In a robot's forearm drive, a ring gear is bolted against the inner ring of a large bearing. The gear's distance from its pinion decides the play of the teeth, and the castings and gears vary. A piece between gear and bearing has to take up that variation.

- Nominal gap 0.5 mm, adjustable in steps of 0.02 mm.
- The gear's seat is 112 mm across, with an 84.98 mm centring spigot that passes through into the bearing.
- Ten M6 screws on a 99 mm circle pass through the stack and clamp it.
- The joint transmits 260 N m at peak by friction.
- It runs in grease.
- One per robot, 2,000 robots a year.

Rolled stainless shim stock has an even thickness, which is the only accurate size this piece needs. Near 0.5 mm it is sold only in coarse steps, but foil below 0.1 mm comes in steps of 0.01 mm. So the fitter measures the stack and picks the thickness, 0.5 mm nominally: a ring of 0.4 or 0.5 mm and, where needed, a second one of 0.02, 0.04, 0.06 or 0.08 mm. That gives every 0.02 mm step from 0.40 to 0.58 mm.

The thick ring is laser-cut, which leaves the rolled faces untouched except for a burr along the edges. The burr is stoned off before the ring is measured, as it can be thicker than a 0.02 mm step. Foil would crease under the stone, so the thin rings are etched, which leaves no burr. Each ring covers the whole 112 mm seat. The 85.4 mm bore clears the spigot by 0.2 mm all round, so the spigot and not the shim centres the gear.

Ten 6.6 mm holes let the screws through and leave at least 3 mm of metal on either side. At a friction of 0.1, 260 N m on a 49.5 mm radius needs 5.3 kN from each screw, which an M6 can give. A full ring spreads that force; loose segments would tilt the gear.

The part in FreeCAD (millimetres):

```python
"""J4 shim."""

import math
import FreeCAD as App
import Part
from FreeCAD import Vector

CLEAR = {3: 3.4, 4: 4.5, 5: 5.5, 6: 6.6, 8: 9, 10: 11, 12: 13.5, 16: 18}


def polar(r, angle):
    return r * math.cos(math.radians(angle)), r * math.sin(math.radians(angle))


def ring(circle, count):
    return [polar(circle / 2, 180 / count + 360 * k / count) for k in range(count)]


SHIM = 0.5  # graded by 0.02; a gear's shim is picked from the measured stack and the mounting distance marked on its pair
J4_INNER_BOLTS = ring(99, 10)

disc = Part.makeCylinder(56, SHIM)
bore = Part.makeCylinder(42.7, SHIM + 2, Vector(0, 0, -1))
holes = [Part.makeCylinder(CLEAR[6] / 2, SHIM + 2, Vector(x, y, -1)) for x, y in J4_INNER_BOLTS]

result = disc.cut([bore, *holes])
Part.show(result)
```
